Background: an underwater robot's battery sits in its own pressure housing. This part closes the rear end and lets the supply leads out.

Requirements:
- It lies on a flat flange 100 mm across with a 76 mm bore. The flange carries a face O-ring between 80 and 85.4 mm diameter and six M3 threads on a 92 mm circle.
- 1.0 MPa outside; up to 0.1 MPa inside if the cells vent gas.
- It carries three M10 bulkhead fittings: two supply leads and a vent plug. Each has a 16 mm sealing collar outside and 16 mm of thread. Inside, a nut of 16 mm across flats must clear the flange's bore.
- A spanner must reach each fitting with the others in place.
- The two leads leave on opposite sides, with the vent on top.
- Sea water. One per robot, 100 robots a year.

A flat disc is enough here: turned from aluminium bar, drilled and anodised. Its inner face is plain because the O-ring's groove is in the flange.

Thickness follows from depth. Over the 76 mm bore, a 6 mm plate sees 1.24 x (38/6)² = 50 MPa at its centre under 1.0 MPa. Where the fittings sit the stress is about 36 MPa, and a hole can triple it to some 110 MPa. The alloy yields at about 276 MPa. With 6 mm of plate, the fittings' 16 mm threads leave 10 mm for the nuts.

The three 10.2 mm holes lie 26 mm from the centre, left, top and right. A nut's corner then reaches 35 mm out, inside the 38 mm bore, and neighbouring fittings stand 37 mm apart, which leaves room for a spanner.

Six 3.4 mm holes take the rim screws. Against gas inside they share about 570 N, under 100 N each.

The part in OpenSCAD (millimetres):

```openscad
// Pod rear cap.

$fn = 192;

// clearance holes; 10 is for sealed fittings
CLEAR_3 = 3.4;
CLEAR_10 = 10.2;
BREAK = 0.5;  // chamfer on turned edges

POD_D = 100;
RIM_SCREWS = 6;
RIM_IN = 4;
POD_CAP_T = 6;
POD_PORTS = [for (k = [0:2]) 90 * k];  // angles of the ports
POD_PORTS_R = 26;

eps = 0.01;

// Through holes of diameter size, at the given angles on a circle.
module holes(size, radius, angles, t) {
    for (a = angles)
        translate([radius * cos(a), radius * sin(a), -eps])
            cylinder(d = size, h = t + 2 * eps);
}

module rim_holes(d, t) {
    holes(CLEAR_3, d / 2 - RIM_IN, [for (k = [0:RIM_SCREWS - 1]) 90 + k * 360 / RIM_SCREWS], t);
}

// The half section of a disc, from corners (r, z).
module disc_profile(d, t, edge = BREAK) {
    polygon([
        [0, t], [d / 2 - edge, t], [d / 2, t - edge],
        [d / 2, edge], [d / 2 - edge, 0], [0, 0]
    ]);
}

difference() {
    rotate_extrude() disc_profile(POD_D, POD_CAP_T);
    rim_holes(POD_D, POD_CAP_T);
    holes(CLEAR_10, POD_PORTS_R, POD_PORTS, POD_CAP_T);
}
```
